A floor sweeper keeps its electronics in a closed compartment above the litter. This part is the compartment's floor and the litter's ceiling.

Datum: centre line over the drive axle, x forward, y left, mm.

- Front: steel bulkhead, back face at x −56.
- Sides: steel plates, inner faces at y ±205, 3.04 thick. Each has a slot 24.2 long and 3.24 high at x −150.
- Back: rolled steel wall, inner radius 306.8 about x −15.
- M4 fixing points: computer (−160 ±68, −140 ±36), wheel driver (−160 ±69, 142 ±34), converters (−112, ±41) and (−263, −92 ±28), contactor (−263, 92 ±26), terminals (−200 ±36, 70).
- M3 fixing points for the control board: x −182, −232, −282; y ±40.
- Load: about 2 kg of units.
- Dust must stay out from below.
- 300 a year.

All four neighbours are steel, so the part is a steel sheet welded to them, with edges that fit close. It is supported along its whole edge and carries only 2 kg, so 1.21 mm is enough.

The blank is laser cut and stays flat. Its outline follows the inside of the walls. One 24 mm tab on each side enters the side plate's slot and ends flush with its outer face, so the floor locates itself in plan before welding. In height it does not: the slot is 3.24 − 1.21 = 2.03 mm higher than the tab. The floor must be held down on the slots' lower edges, and square to the bulkhead, while it is tacked.

Welding alone would not keep dust out: above each tab a gap of 2.03 mm would stay open through the side plate, and between the welds the edges are only a close fit. After welding and painting, a bead of seam sealant is therefore laid round the whole edge from above, about 1.2 m long. It also fills both gaps and is wiped flush with the side plates' outer faces. This is done before the bin's runners are screwed on over the gaps and before the units go in, while the whole edge is within reach.

A thread cut in 1.21 mm would hold about two turns. The holes are therefore sized for self-clinching parts: sixteen of 5.4 mm for M4 nuts and six of 4.2 mm for M3 standoffs under the board. They are pressed in from below before welding, so every unit can be screwed down from above.

CAD program (build123d, mm):

```python
"""Tail floor. After painting, sealant closes its edge and the gaps above its tabs."""

from build123d import *

STEEL_THIN = 1.21
STEEL_THICK = 3.04
CLINCH = {3: (4.2, 6.3, 1.5), 4: (5.4, 7.9, 2), 5: (6.4, 8.7, 2)}  # shank, body, height
SIDES = (1, -1)  # left, right
DRUM_R = 325
BIN_X = -15  # axis of the rolled back wall
SIDE_IN = 205
SIDE_OUT = SIDE_IN + STEEL_THICK
BULKHEAD_X = -56
TAB_W = 24
FLOOR_TAB_X = -150
TAIL_R = 308
TAIL_UNITS = {  # centre, case, screw holes from the centre
    "Computer": ((-160, -140), (124, 104, 42), [(x, y) for x in (-68, 68) for y in (-36, 36)]),
    "Wheel driver": ((-160, 142), (126, 97, 31), [(x, y) for x in (-69, 69) for y in (-34, 34)]),
    "Brush converter": ((-112, 0), (60, 70, 32), [(0, -41), (0, 41)]),
    "Logic converter": ((-263, -92), (36, 44, 22), [(0, -28), (0, 28)]),
    "Contactor": ((-263, 92), (36, 40, 44), [(0, -26), (0, 26)]),
    "Terminal block": ((-200, 70), (60, 26, 20), [(-36, 0), (36, 0)]),
}
BOARD_AT = (-232, 0)
BOARD = (110, 90)
BOARD_HOLES = [(x * (BOARD[0] / 2 - 5), y * (BOARD[1] / 2 - 5)) for x in (1, 0, -1) for y in SIDES]


def tail_room(inset=0):
    """The plan of the tail inside its walls."""
    with BuildSketch() as plan:
        with Locations((BIN_X, 0)):
            Circle(TAIL_R - STEEL_THIN - inset)
        with Locations((BULKHEAD_X - inset, 0)):
            Rectangle(DRUM_R, 2 * (SIDE_IN - inset), align=(Align.MAX, Align.CENTER), mode=Mode.INTERSECT)
    return plan.sketch


with BuildPart() as part:
    with BuildSketch():
        add(tail_room())
        with Locations((FLOOR_TAB_X, 0)):
            Rectangle(TAB_W, 2 * SIDE_OUT)
        with Locations(*[Vector(at) + p for at, _, holes in TAIL_UNITS.values() for p in holes]):
            Circle(CLINCH[4][0] / 2, mode=Mode.SUBTRACT)
        with Locations(*[Vector(BOARD_AT) + p for p in BOARD_HOLES]):
            Circle(CLINCH[3][0] / 2, mode=Mode.SUBTRACT)
    extrude(amount=STEEL_THIN)

result = part.part
```
